A tethered walking robot drags its cables behind it. This part holds them at the tail, so that a snag never reaches the plugs. We need 2 a year.

Datum: midway between two M3 threaded inserts in the robot's flat, upright back wall.
- The inserts lie 7 mm to the left and right, flush with the wall. They are 4 mm long, with a clear hole behind.
- The wall is 31 mm wide at that height and narrows to 27 mm at 5 mm above it.
- Three cables run upright along the wall: two silicone power wires and one USB cable, each 3.5 mm thick.
- Any of them may be tugged with 20 N along its length.
- Each must be gripped by itself, since a bundle lets one wire slip past another.
- Dry rooms, 15 to 30 °C.

The clamp squeezes three cables against a wall and is held by two screws. A plain bar does that: 32 mm wide, 10 mm deep and 10 mm high, printed solid in PLA.

Each cable has its own groove, 2.8 mm deep for a 3.5 mm cable, so the wall presses it 0.7 mm flat. The power wires lie 2.3 mm either side of the middle, between the screws, where the squeeze is most even. That leaves 0.85 mm of material between groove and screw hole at the face, where the hole has its lead-in. The USB cable doesn't fit between them too, so it lies 12 mm out on one side.

The bar is printed with its grooves upright. Each layer is then the whole outline round the cables, and the bending from the screws runs along the layers. The two outer rear corners are chamfered 1 mm. The grip at 20 N has to be tested, above all on the USB cable outside the screws.

The part in CadQuery (millimetres):

```python
"""Tether clamp. On the robot's back wall, which is the plane x = 0, for two power wires and a USB cable."""

import cadquery as cq

LEAD = 0.4  # lead-in chamfers
M3_CLEAR = 3.4
FORK_HOLES = [(y, z) for y in (-7, 7) for z in (-8, 8)]
WIRE_D = 3.5
WIRE_YS = (-2.3, 2.3)  # each wire has a groove of its own
USB_D = 3.5
CLAMP_T, CLAMP_H, CLAMP_HALF, CLAMP_USB_Y = 10, 10, 16, -12
CLAMP_SQUEEZE = 0.8  # its grooves are this share of their cables deep

half = CLAMP_HALF
grooves = [*[(y, WIRE_D) for y in WIRE_YS], (CLAMP_USB_Y, USB_D)]
screws = [y for y, z in FORK_HOLES[1::2]]

clamp = (
    cq.Workplane("XY", origin=(-CLAMP_T / 2, 0, 0))
    .box(CLAMP_T, 2 * half, CLAMP_H)
    .edges("|Z and <X")
    .chamfer(1)
)
for y, d in grooves:
    clamp = clamp.cut(
        cq.Workplane("XY")
        .center(0, y)
        .slot2D(2 * d * CLAMP_SQUEEZE, d)
        .extrude(CLAMP_H / 2, both=True)
    )
clamp = (
    clamp.copyWorkplane(cq.Workplane("YZ"))
    .pushPoints([(y, 0) for y in screws])
    .cskHole(M3_CLEAR, M3_CLEAR + 2 * LEAD, 90)
)

result = clamp
```
